Stairs are seen by a small distance sensor that looks down through a window in a sheet steel roof; this piece holds the sensor above that roof. Datum: a point on the roof's upper face, y forward, z up, mm.
- Window: 48 wide, from y 15 to y 39.
- Sensor: 34×14×10, 12 g, two screw holes for M3 at 24, lead out of the middle of its back.
- Beam: 60° below level, forward, 7 deep, clear of the window's edges.
- Nothing may reach below the roof, where a laser scanner looks out.
- Free room: back to y −30, forward to y 44, up to z 80.
- The sensor is put in and screwed from below, through the window.
- The roof is 1.2 mm steel, painted after this piece is on it.
- 600 a year.

The beam's angle is the one thing that must be right, so a single bend makes it. A leg that rises 30° from the roof gives the sensor a seat from which it looks 60° below level.

The bracket is 2 mm DC01, laser cut and folded. It can be spot welded to the steel roof and painted with it. The foot is 34 × 24 mm, as wide as the sensor, and lies flat behind the window.

The leg is 32 mm long and the sensor hangs under its outer end. There the beam passes through the window, and the sensor's lowest corner stays just under 1 mm above the roof.

The leg is tapped M3, since no hand can hold a nut above it. In 2 mm that is four pitches, enough for 12 g. A 6 mm hole between the threads lets the lead through.

The model, in CadQuery:

```python
"""Brow bracket. Spot welded on the roof, behind the window."""

from math import cos, radians, sin
import cadquery as cq

SHEET = 2
FOOT = 24  # length of the foot, back from the bend
DROP_TILT = 60
DROP_SIZE = (34, 14)
DROP_SCREWS = 24
DROP_LEG = 32

DROP_FACE = (
    cq.Location((0, 0, 2 * SHEET))
    * cq.Location((0, 0, 0), (1, 0, 0), 90 - DROP_TILT)
    * cq.Location((0, DROP_LEG - DROP_SIZE[1] / 2, -2 * SHEET))
    * cq.Location((0, 0, 0), (0, 1, 0), 180)
)


def sensor_stand():
    """A foot, and a leg that rises toward +Y; the drop sensor hangs under the leg."""
    rise = 90 - DROP_TILT
    s, c = sin(radians(rise)), cos(radians(rise))
    return (
        cq.Workplane("YZ")
        .moveTo(-FOOT, 0)
        .lineTo(0, 0)
        .tangentArcPoint((2 * SHEET * s, 2 * SHEET * (1 - c)), relative=False)
        .polarLine(DROP_LEG, rise)
        .polarLine(SHEET, rise + 90)
        .polarLine(DROP_LEG, rise + 180)
        .tangentArcPoint((0, SHEET), relative=False)
        .lineTo(-FOOT, SHEET)
        .close()
        .extrude(DROP_SIZE[0] / 2, both=True)
        .faces("<Y or >Y")
        .edges("not |X")
        .fillet(3)
        .copyWorkplane(cq.Workplane(cq.Plane(DROP_FACE)))
        .pushPoints([(0, 0)])
        .hole(6)  # for the lead
        .pushPoints([(-DROP_SCREWS / 2, 0), (DROP_SCREWS / 2, 0)])
        .hole(3)  # M3
    )


result = sensor_stand()
```
